We need the link of a robot's track: 156 per robot, 78,000 a year. Sideways distances are from the track's mid-plane.

- Pitch 10.65 mm. Pins are 1.5 mm, 41.5 mm long under a head, with a 1.61 mm knurl over the first 3.5 mm that must grip one link while the next turns.
- Road wheels of 19 mm diameter run from 2.5 to 8.5 mm on both sides, with a 9.5 mm spacer between them. They must keep the track from slipping sideways.
- Upper rollers run from 8.5 to 14.5 mm.
- Two sprocket discs lie from 12.5 to 14.4 mm. Their 12 teeth are 4.2 mm wide at the root, and links fold 30° there.
- The front wheel has a central groove, 4.6 mm wide and 5.5 mm deep.
- Fixed screw heads stand 23.1 mm off.
- Pull up to 80 N; dry floors.

At 78,000 a year a die pays, and zinc fills thin knuckles well. The link is 42 mm wide, 2.1 mm clear of the screw heads. The die opens square to the tread, with 2° of draft.

Three front knuckles mesh with two rear ones. The outer front knuckles have 1.55 mm holes with 1.2 mm of wall, and the knurl bites into one of them. The rear ones have 1.6 mm holes, in which the pin turns. The middle front knuckle is cast as an open hook, so no drill has to cross the link; the longest hole is 9.8 mm. The rear holes sit 0.05 mm short, so that a taut track has the true pitch.

A horn 4.4 mm high and 3 mm wide at its root runs between the wheels, 0.3 mm under their spacer. Windows of 3.2 × 4.8 mm take the teeth. The raised tread pad is cored from behind to even out its thickness.

The model, in FreeCAD:

```python
"""Track link."""

import math
import FreeCAD as App
import Part
from FreeCAD import Vector

PITCH = 10.65
LINK_W = 42
KNUCKLE_R, OUTER_KNUCKLE_R, KNUCKLE_PLAY, PAD_Z = 1.6, 2, 0.25, 3.9
KNUCKLE_XS, SIDE_PLAY = (6.5, 16.5), 0.1  # the rear knuckles lie between these
WINDOW_X, WINDOW_Y = (11.9, 15.1), (3, 7.8)
PAD = [(5.9, -0.5), (5.9, 2.7), (14.9, 11.3), (13.2, 11.3), (7, 8.2)]
WING = [(LINK_W / 2, 1.2), (KNUCKLE_XS[1] - SIDE_PLAY, 8.2)]
WING_POCKET = [(16.1, 2.7), (18.9, 2.7), (16.1, 7)]
DIMPLE_D, DIMPLE_DEPTH, DIMPLE_Y = 2.2, 0.4, 4.4
HORN_H, HORN_BASE, HORN_TIP = 4.4, (3, 5.2), (1.8, 1.8)
CORE_X, CORE, CORE_DEPTH = 3.4, (2.9, 4.4), 3.8  # cored out behind the pad
DRAFT, ROOT_R = 2, 0.3
PIN_D = 1.5
FRONT_HOLE, REAR_HOLE = 1.55, 1.6  # the pin stands in the outer front knuckles, and the rear knuckles turn on it
REAR_HOLE_Y = PITCH - (REAR_HOLE - PIN_D) / 2  # short by the pin's play, so that a taut track has the sprocket's pitch
PIN_SLOT = 1.7  # the middle knuckle is cast as a hook, open toward the wheels, and needs no drill


def both_sides(half):
    return [*half, *[(-x, y) for x, y in reversed(half)]]


def rectangle(size, x, y):
    """Corner points of a centred rectangle, counterclockwise."""
    dx, dy = size[0] / 2, size[1] / 2
    return [(x - dx, y - dy), (x + dx, y - dy), (x + dx, y + dy), (x - dx, y + dy)]


def drafted(outline, height, draft, z=0):
    """A counterclockwise outline raised or sunk from z, narrowing by the draft angle.

    Inner corners become cones on the way up and stay sharp on the way down.
    """
    up, rise = Vector(0, 0, 1), Vector(0, 0, height)
    inset = abs(height) * math.tan(math.radians(draft))
    base = [Vector(x, y, z) for x, y in outline]
    inward = [up.cross(q - p).normalize() for p, q in zip(base, base[1:] + base[:1])]
    faces, rim, corners = [], [], []
    for i, p in enumerate(base):
        before, after = inward[i - 1], inward[i]
        if height > 0 and before.cross(after).z < -1e-6:
            end, start = p + rise + before * inset, p + rise + after * inset
            middle = p + rise + (before + after).normalize() * inset
            rim.append(Part.Arc(end, middle, start).toShape())
            turn = math.degrees(before.getAngle(after))
            faces.append(Part.LineSegment(p, start).toShape().revolve(p, up, turn))
        else:
            end = start = p + rise + (before + after) * (inset / (1 + before.dot(after)))
        corners.append((end, start))
    for i in range(len(base)):
        start, end = corners[i - 1][1], corners[i][0]
        rim.append(Part.LineSegment(start, end).toShape())
        faces.append(Part.Face(Part.makePolygon([base[i - 1], base[i], end, start, base[i - 1]])))
    faces.append(Part.Face(Part.makePolygon(base + base[:1])))
    faces.append(Part.Face(Part.Wire(Part.sortEdges(rim)[0])))
    return Part.makeSolid(Part.makeShell(faces))


def slot_blade():
    """The blade of the lower die that forms the middle knuckle's slot."""
    r = PIN_SLOT / 2
    foot = r + OUTER_KNUCKLE_R * math.tan(math.radians(DRAFT))
    x = -KNUCKLE_XS[0]
    sides = Part.makePolygon([Vector(x, -r, 0), Vector(x, -foot, -OUTER_KNUCKLE_R),
                              Vector(x, foot, -OUTER_KNUCKLE_R), Vector(x, r, 0)])
    arc = Part.Arc(Vector(x, r, 0), Vector(x, 0, r), Vector(x, -r, 0)).toShape()
    return Part.Face(Part.Wire(sides.Edges + [arc])).extrude(Vector(2 * KNUCKLE_XS[0], 0, 0))


def link_rounds():
    """The side view of the link: a slot over the pitch, and larger knuckles at the outer front."""
    x, r = -LINK_W, KNUCKLE_R
    slot = Part.Wire([
        Part.LineSegment(Vector(x, 0, -r), Vector(x, PITCH, -r)).toShape(),
        Part.Arc(Vector(x, PITCH, -r), Vector(x, PITCH + r, 0), Vector(x, PITCH, r)).toShape(),
        Part.LineSegment(Vector(x, PITCH, r), Vector(x, 0, r)).toShape(),
        Part.Arc(Vector(x, 0, r), Vector(x, -r, 0), Vector(x, 0, -r)).toShape(),
    ])
    rounds = Part.Face(slot).extrude(Vector(2 * LINK_W, 0, 0))
    knuckles = [Part.makeCylinder(OUTER_KNUCKLE_R, LINK_W / 2, Vector(side * KNUCKLE_XS[1], 0, 0), Vector(side, 0, 0))
                for side in (1, -1)]
    return rounds.multiFuse(knuckles).removeSplitter()


def link_casting():
    """Front pin along X through the origin, rear pin at Y = PITCH, tread toward +Z. The die parts at Z = 0."""
    inner, outer = KNUCKLE_XS
    notch = KNUCKLE_R + KNUCKLE_PLAY
    front, rear = -OUTER_KNUCKLE_R - KNUCKLE_PLAY, PITCH + notch
    plan = [(inner - SIDE_PLAY, front), (inner - SIDE_PLAY, notch), (outer + SIDE_PLAY, notch), (outer + SIDE_PLAY, front), (LINK_W / 2, front), *WING,
            (outer - SIDE_PLAY, rear), (inner + SIDE_PLAY, rear), (inner + SIDE_PLAY, PITCH - notch)]
    (x0, x1), (y0, y1) = WINDOW_X, WINDOW_Y
    window = [(x0, y0), (x1, y0), (x1, y1), (x0, y1)]
    pocket = [(inner - 1, y0), *window[1:3], (x0 - 2, y1)]

    upper = drafted(both_sides(plan), -front, DRAFT)
    lower = drafted(both_sides(plan), front, DRAFT)
    link = upper.fuse(lower).removeSplitter().common(link_rounds()).removeSplitter()

    for outline, way in ((pocket, 1), (WING_POCKET, 1), (window, -1)):
        tool = drafted(outline, way * notch, -DRAFT)
        link = link.cut(tool).cut(tool.mirror(Vector(0, 0, 0), Vector(1, 0, 0)))
    link = link.removeSplitter()

    link = link.fuse(drafted(both_sides(PAD), PAD_Z, DRAFT)).removeSplitter()

    sections = []
    for size, z in ((HORN_BASE, -KNUCKLE_R), (HORN_TIP, -KNUCKLE_R - HORN_H)):
        points = [Vector(x, y, z) for x, y in rectangle(size, 0, PITCH / 2)]
        sections.append(Part.makePolygon(points + points[:1]))
    link = link.fuse(Part.makeLoft(sections, True)).removeSplitter()
    root = [e for e in link.Edges
            if abs(e.CenterOfMass.z + KNUCKLE_R) < 1e-3
            and abs(e.CenterOfMass.x) < HORN_BASE[0] / 2 + 0.01
            and abs(e.CenterOfMass.y - PITCH / 2) < HORN_BASE[1] / 2 + 0.01]
    link = link.makeFillet(ROOT_R, root)

    for x in (CORE_X, -CORE_X):
        core = drafted(rectangle(CORE, x, PITCH / 2), CORE_DEPTH, 2 * DRAFT, -KNUCKLE_R)
        core = core.makeFillet(ROOT_R, [e for e in core.Edges if e.CenterOfMass.z > 0])
        link = link.cut(core)

    link = link.cut(Part.makeCone(DIMPLE_D / 2 - 0.2, DIMPLE_D / 2, DIMPLE_DEPTH, Vector(0, DIMPLE_Y, PAD_Z - DIMPLE_DEPTH)))
    return link.cut(slot_blade()).removeSplitter()


link = link_casting()
for y, d in ((0, FRONT_HOLE), (REAR_HOLE_Y, REAR_HOLE)):
    link = link.cut(Part.makeCylinder(d / 2, LINK_W + 1, Vector(-(LINK_W + 1) / 2, y, 0), Vector(1, 0, 0)))

result = link.removeSplitter()
Part.show(result)
```
